Two of the four rotors on a 39 g toy drone turn anticlockwise, seen from above, and must push air down. This is their propeller. Measure from the hub's underside, on the shaft axis.

- Shaft: 0.8 mm across, its end 3.4 mm above the datum. The propeller must come off for replacement.
- Below: a fixed cover 0.5 mm under the datum.
- Around: the next rotor's axis is 46 mm away, and the guard's wall is about 20 mm from the shaft.
- Duty: about 15 g of thrust in free air at 39,000 rpm, for 0.6 mN m. Torque peaks at 1.2 mN m while speeding up.
- It may strike furniture or a finger.
- Quantity: 400,000 a year.

With the wall 20 mm away, a 36 mm diameter leaves room for play and uses most of the space. Larger discs need less power for the same thrust.

The two blades twist from 32 degrees at the root to 11 near the tip. From 8.5 mm outward, this gives a nearly constant pitch of 23 to 24 mm per turn, so the whole outer blade works at a similar advance. The leading edge is the high one, for anticlockwise turning.

I choose PA6 because it is tough in a knock and can grip a shaft. Injection moulding forms the twist directly. Blades are 0.7 mm thick in the middle and 0.45 mm at the edges, with rounded tip corners.

The hub's 0.75 mm bore presses on the 0.8 mm shaft. It is blind at 3.4 mm, so the shaft's end sets the height and the gap to the cover. A lead-in starts the press straight.

The part in build123d (millimetres):

```python
"""Anticlockwise propeller."""

import functools
import math
from build123d import *

UP = (Align.CENTER, Align.CENTER, Align.MIN)
LEAD_IN = 0.3
ANTICLOCKWISE = 1
PROP_D = 36
HUB_D, HUB_H, HUB_BORE, HUB_BORE_L = 3.7, 5.9, 0.75, 3.4
BLADE_Z, BLADE_T, BLADE_EDGE, CAMBER = 2.8, 0.7, 0.45, 0.05
BLADE = ((1, 2.4, 32), (3.5, 3.8, 32), (6, 5.5, 29), (8.5, 6.2, 24), (11, 6.2, 19), (13.5, 5.9, 16), (16, 5.5, 13), (18.5, 5.0, 11))  # radius, chord, pitch angle
TIP_W, TIP_CORNER = 5.2, 1.5


def blade_line(r, chord, pitch, hand):
    """Trailing edge, middle and leading edge of the blade's mean line at that radius."""
    y, z = hand * chord / 2 * math.cos(math.radians(pitch)), chord / 2 * math.sin(math.radians(pitch))
    return Vector(r, -y, BLADE_Z - z), Vector(r, 0, BLADE_Z + CAMBER * chord), Vector(r, y, BLADE_Z + z)


def blade():
    """One blade along +x, for anticlockwise turning."""
    with BuildPart() as vane:
        for r, chord, pitch in BLADE:
            tail, middle, nose = [Vector(p.Y, p.Z) for p in blade_line(r, chord, pitch, ANTICLOCKWISE)]
            edge, half = Vector(0, BLADE_EDGE / 2), Vector(0, BLADE_T / 2 / math.cos(math.radians(pitch)))
            with BuildSketch(Plane.YZ.offset(r)):
                with BuildLine():
                    ThreePointArc(tail + edge, middle + half, nose + edge)
                    Line(nose + edge, nose - edge)
                    ThreePointArc(nose - edge, middle - half, tail - edge)
                    Line(tail - edge, tail + edge)
                make_face()
        loft()
        with BuildSketch() as plan:
            Polygon((0, -PROP_D / 4), (PROP_D / 2, -TIP_W / 2), (PROP_D / 2, TIP_W / 2), (0, PROP_D / 4), align=None)
            fillet(plan.vertices().group_by(Axis.X)[-1], TIP_CORNER)
        extrude(amount=HUB_H, mode=Mode.INTERSECT)
    return vane.part


@functools.cache
def make_anticlockwise_propeller():
    with BuildPart() as propeller:
        with BuildSketch(Plane.YZ) as hub:
            r = HUB_D / 2
            Polygon((0, 0), (r, 0), (r, HUB_H), (0, HUB_H), align=None)
            fillet(hub.vertices().group_by(Axis.Y)[-1].sort_by(Axis.X)[-1], r - 0.5)
            fillet(hub.vertices().group_by(Axis.Y)[0].sort_by(Axis.X)[-1], 0.4)
        revolve(axis=Axis.Z)
        with PolarLocations(0, 2):
            add(blade())
        # press fit on the motor's 0.8 shaft, which stops on the bore's floor
        Cylinder(HUB_BORE / 2, HUB_BORE_L, align=UP, mode=Mode.SUBTRACT)
        Cone(HUB_BORE / 2 + LEAD_IN, HUB_BORE / 2, LEAD_IN, align=UP, mode=Mode.SUBTRACT)
    return propeller.part


result = make_anticlockwise_propeller()
```
